- Foot of a small wooden duck, 54 mm high, on a music box. It should read as a webbed foot and steady a thin leg.
- Datum: the leg's axis at sole level, x towards the toes.
- Leg: 2.9 mm round, upright. It passes right through the foot into the disc below and is glued.
- Disc: flat wood under the whole sole, glued.
- The duck's other foot stands beside it, leg axes 11.4 mm apart. Each foot is turned out by 10 degrees, and the two must not touch.
- At the leg, the duck's body begins 12.3 mm above the sole.
- A 10 N knock on the head, 46 mm up, is shared by two legs: about 230 N mm each at the disc.
- Left and right should be the same piece. 40,000 a year, with no hand carving.

One outline that is symmetrical about x serves left and right. It is laser-cut from 4 mm beech: a rounded heel, three toes and shallow webs between them, about 12.3 mm long and 11.4 mm wide. Turned out by 10 degrees, two of them stay clear of each other.

The sole gives about 100 mm² of glue, far more than the leg's own end, and the 4 mm of height holds the leg above the disc.

A flat plate would look like a tag, so the router mills one slope of 20 degrees, down to 1.9 mm at the middle toe. A 4 mm radius blends it into the top, which stays flat round the leg. The 3 mm hole lets the leg slide through with 0.1 mm for glue. Tumbling rounds the top edges by about 0.4 mm.

The part in CadQuery (millimetres):

```python
"""Duck foot."""

import cadquery as cq

INSTEP = 20
INSTEP_R, FOOT_EDGE_R = 4, 0.4  # tumbling rounds the top of a foot


class Duck:
    """A bird faces +x and stands on z = 0, with its legs on the y axis."""
    foot_t, toe_t = 4, 1.9
    sole = [(-4, 4.2, 2.5), (3, 5.9, 8), (7.7, 5, 0.6), (5.1, 2.2, 0.3), (8.9, 0, 0.6)]  # heel to middle toe: x, y, radius
    dowel_d = 3


def foot_outline(bird):
    corners = [(x, -y, r) for x, y, r in bird.sole] + bird.sole[-2::-1]
    points = [(x, y) for x, y, _ in corners]
    outline = cq.Sketch().polygon(points + points[:1])
    for x, y, radius in corners:
        outline = outline.reset().vertices(cq.selectors.NearestToPointSelector((x, y, 0))).fillet(radius)
    return outline.reset()


def instep_plane(bird, toe_x):
    return cq.Plane(cq.Location((toe_x, 0, bird.toe_t), (0, INSTEP, 0)))


bird = Duck

foot = cq.Workplane("XY").placeSketch(foot_outline(bird)).extrude(bird.foot_t)
instep = instep_plane(bird, foot.val().BoundingBox().xmax)
foot = foot.cut(cq.Workplane(instep).rect(50, 50).extrude(20))
foot = foot.faces(">Z").edges(">X").fillet(INSTEP_R)

walls = foot.faces().filter(lambda face: abs(face.normalAt().z) < 0.1)
foot = walls.edges().filter(lambda edge: edge.BoundingBox().zmin > FOOT_EDGE_R).fillet(FOOT_EDGE_R)
foot = foot.copyWorkplane(cq.Workplane("XY")).circle(bird.dowel_d / 2).cutThruAll()

result = foot
```
